A robot's cables rise through the middle of an oil-filled gearbox, and we need the wall between the two. Take the base's top face as zero, heights upward.

- The sleeve stands in the base, in a 100 mm bore that is 31 mm deep below zero. It must not turn or creep.
- An M12 oil drain opens in the base's top face, 63 mm from the sleeve's axis. It must stay open.
- Up to 39 mm the space round it is 140 mm across. From 39 to 154 mm a shaft with a 106 mm bore spins round it at up to 1,340 rpm.
- A lip seal for a 100 mm shaft sits in the turning frame at 175 to 187 mm. The frame's opening above it is 106 mm across.
- Inside runs a harness 55 mm across, which twists by 170° each way.

The frame turns at 100°/s at most. We need 1,000 a year.

The seal and the spinning shaft set the outside: 100 mm suits the lip and leaves 3 mm all round inside the 106 mm bore. The inside is 88 mm, so the wall is 6 mm and the harness has about 16 mm on each side to move as it twists.

The foot is 26 mm long and 0.09 mm over its bore. That press fit holds the sleeve and closes the joint to oil without screws. A collar of 112 x 4 mm stops it on the base's face, so the height doesn't depend on the press. It ends 1 mm short of the drain's edge.

The top ends at 196 mm, 9 mm above the seal. Its chamfer is 5 mm long and 2.75 mm deep, and narrows the edge to 94.5 mm. A 1 mm chamfer would narrow it only to 98 mm, and a lip for a 100 mm shaft needs about 94.5 mm, or it can be cut as the frame comes down. The chamfer still ends 4 mm above the seal.

The bore's two ends are rounded to 1.5 mm, as the twisting harness can chafe on sharp edges.

It is turned in C45 from thick-walled tube, which saves boring out a solid bar. Foot and seal land are ground: one for the press fit, the other for the lip. The land is first induction-hardened to at least 45 HRC, as the lip would wear a groove in soft C45.

The part in build123d (millimetres):

```python
"""Cable sleeve."""

import math
from collections import namedtuple
from build123d import *

X, Y, Z = Vector(1, 0, 0), Vector(0, 1, 0), Vector(0, 0, 1)
PITCH = {3: 0.5, 4: 0.7, 5: 0.8, 6: 1, 8: 1.25, 10: 1.5, 12: 1.75, 16: 2, 20: 2.5}
Seat = namedtuple("Seat", "at up d high cored lead", defaults=(0, 0))  # round, from its floor up; cored: the hole that is there before
Flat = namedtuple("Flat", "at up w h turn", defaults=(0,))  # a milled pad
Land = namedtuple("Land", "at up corners wide")  # a raised rim that is faced
Groove = namedtuple("Groove", "at up length w deep turn", defaults=(0,))  # from its floor up; its walls are finished with the end mill's side
Drilled = namedtuple("Drilled", "spots up d deep reamed", defaults=(False,))
Tapped = namedtuple("Tapped", "spots up d deep pitch", defaults=(0,))
Sunk = namedtuple("Sunk", "spots up d high")  # counterbores and spot faces, from their floors up
Round = namedtuple("Round", "outside inside grooves recesses", defaults=((), (), ()))  # a turned section: (radius, z) points; grooves outside and recesses inside (d, z, width)


def facing(at, up, turn=0):
    """The place at a point whose z looks along up."""
    return Plane(origin=Vector(at), x_dir=Y if abs(up.X) > 0.7 else X, z_dir=up).location * Rot(0, 0, turn)


def steps(*runs, start=0, lead=1, bore=False):
    """The section of a stepped shaft or bore from its (diameter, length) runs, with a lead-in on each edge."""
    points, z, way = [], start, -1 if bore else 1
    for k, (d, length) in enumerate(runs):
        drops = [way * (d - runs[n][0]) / 4 if 0 <= n < len(runs) else lead for n in (k - 1, k + 1)]
        first, last = [min(lead, drop) if d > 12 * bore and drop > 0.2 else 0 for drop in drops]
        points += [(d / 2 - way * first, z), (d / 2, z + first)] if first else [(d / 2, z)]
        z += length
        points += [(d / 2, z - last), (d / 2 - way * last, z)] if last else [(d / 2, z)]
    return points


STOCK = 3
DRAFT = 1.5
TIGHT = 0.09  # the press fit of large rings and sleeves
PAD_CORNER, GROOVE_CORNER = 25, 10  # left by the face mill and by the end mill
RING_LEAD = 2
SLEEVE_SEAL = (100, 120, 12)
LIP_LEAD, BORE_EDGE = (5, 2.75), 1.5  # the chamfer that opens the seal's lip: length, depth; the radius at the bore's ends
CABLE_SLEEVE = Round([*steps((SLEEVE_SEAL[0] + TIGHT, 26), (112, 4), (SLEEVE_SEAL[0], 192), start=-26)[:-2],
                      (SLEEVE_SEAL[0] / 2, 196 - LIP_LEAD[0]), (SLEEVE_SEAL[0] / 2 - LIP_LEAD[1], 196)], [(44, -26), (44, 196)])


def outline(corners):
    """The face inside corners (x, y) or (x, y, radius)."""
    if sum(corners[k - 1][0] * c[1] - corners[k - 1][1] * c[0] for k, c in enumerate(corners)) < 0:
        corners = corners[::-1]
    points, ends, edges = [Vector(c[0], c[1]) for c in corners], [], []
    for k, p in enumerate(points):
        radius = corners[k][2] if len(corners[k]) > 2 else 0
        a, b = (points[k - 1] - p).normalized(), (points[(k + 1) % len(points)] - p).normalized()
        half = math.acos(max(-1, min(1, a.dot(b)))) / 2
        ends.append((p + a * (radius / math.tan(half)), p + (a + b).normalized() * (radius / math.sin(half) - radius), p + b * (radius / math.tan(half))) if radius else (p,))
    for k, end in enumerate(ends):
        edges += [Edge.make_line(ends[k - 1][-1], end[0]), *([Edge.make_three_point_arc(*end)] if len(end) > 1 else [])]
    return Face(Wire(edges))


def inset(corners, by):
    """The same outline, further in."""
    points, out = [Vector(c[0], c[1]) for c in corners], []
    hand = math.copysign(1, sum(points[k - 1].cross(p).Z for k, p in enumerate(points)))
    for k, p in enumerate(points):
        a, b = (p - points[k - 1]).normalized(), (points[(k + 1) % len(points)] - p).normalized()
        q = p + Z.cross(a + b) * (hand * by / (1 + a.dot(b)))
        out.append((q.X, q.Y, max(corners[k][2] - by * math.copysign(1, hand * a.cross(b).Z), 4)))
    return out


def oblong(w, h, radius, x=0, y=0):
    return [(x + a * w / 2, y + b * h / 2, radius) for a, b in ((1, -1), (1, 1), (-1, 1), (-1, -1))]


def lump(place, corners, high, edge=0, lean=DRAFT):
    """An outline drawn out along the place's z (against it, if high is negative), with draft and a rounded far edge."""
    face = outline(corners)
    with BuildPart() as part:
        extrude(face, high, dir=Z)
        if lean:
            draft(part.faces().filter_by(Plane.XY, reverse=True), Plane.XY, lean if high > 0 else -lean)
        if edge:
            fillet(part.faces().sort_by(Axis.Z)[-1 if high > 0 else 0].edges(), edge)
    return place * part.part


def spun(place, section):
    """A section (radius, z, corner radius) turned about the place's z."""
    with BuildPart() as part:
        revolve(Plane.XZ * outline(section), Axis.Z)
    return place * part.part


def lead_angle(seat):
    return 30 if seat.lead == RING_LEAD else 45


def cutters(cut):
    """What a machined feature takes away."""
    if isinstance(cut, Flat):
        return [lump(facing(cut.at, cut.up, cut.turn), oblong(cut.w, cut.h, PAD_CORNER), STOCK + 1, lean=0)]
    if isinstance(cut, Land):
        return [lump(facing(cut.at, cut.up), inset(cut.corners, -2), STOCK + 1, lean=0)]
    if isinstance(cut, Groove):
        return [lump(facing(cut.at, cut.up, cut.turn), oblong(cut.length, cut.w, GROOVE_CORNER), cut.deep, lean=0)]
    r = cut.d / 2
    if isinstance(cut, Seat):
        slope = math.tan(math.radians(lead_angle(cut)))
        mouth = [(r, cut.high - cut.lead / slope), (r + cut.lead + 0.2 * slope, cut.high + 0.2), (0, cut.high + 0.2)] if cut.lead else [(r, cut.high), (0, cut.high)]
        return [spun(facing(cut.at, cut.up), [(0, 0), (r, 0), *mouth])]
    if isinstance(cut, Sunk):
        section = [(0, 0), (r, 0), (r, cut.high), (0, cut.high)]
    elif isinstance(cut, Tapped):
        pitch = cut.pitch or PITCH[cut.d]
        core, end = r - pitch / 2, -cut.deep - 2 * pitch
        section = [(0, 0.5), (r, 0.5), (r, -cut.deep), (core, -cut.deep), (core, end), (0, end - 0.6 * core)]
    else:
        end = -cut.deep - cut.reamed
        section = [(0, 0.5), (r, 0.5), (r, end), (0, end - 0.6 * r)]
    hole = spun(Pos(), section)
    return [facing(p, cut.up) * hole for p in cut.spots]


def machined(blank, cuts, room=None):
    """A blank less its cored room, with its pads, seats and holes."""
    faces = [shape for cut in cuts if isinstance(cut, (Flat, Land, Groove, Seat, Sunk)) for shape in cutters(cut)]
    holes = [shape for cut in cuts if isinstance(cut, (Drilled, Tapped)) for shape in cutters(cut)]
    with BuildPart() as part:
        add(blank)
        for shapes in (room, faces, holes):
            if shapes:
                add(shapes, mode=Mode.SUBTRACT)
    return part.part


section = CABLE_SLEEVE
cuts = ()

inside = section.inside or [(0, section.outside[0][1]), (0, section.outside[-1][1])]
inside = [p for k, p in enumerate(inside) if p[0] or len(inside) == 2 or any(q[0] for q in inside[max(k - 1, 0):k + 2]) or k in (0, len(inside) - 1)]
with BuildPart() as part:
    with BuildSketch(Plane.XZ):
        Polygon(*section.outside, *inside[::-1], align=None)
        for d, z, width in section.grooves:
            with Locations((d / 2, z)):
                Rectangle(d, width, align=Align.MIN, mode=Mode.SUBTRACT)
        for d, z, width in section.recesses:
            with Locations((0, z)):
                Rectangle(d / 2, width, align=Align.MIN, mode=Mode.SUBTRACT)
    revolve(axis=Axis.Z)
    fillet(part.edges().filter_by(GeomType.CIRCLE).sort_by(SortBy.RADIUS)[:2], BORE_EDGE)  # the bore's ends, where the harness twists

result = machined(part.part, cuts) if cuts else part.part
```
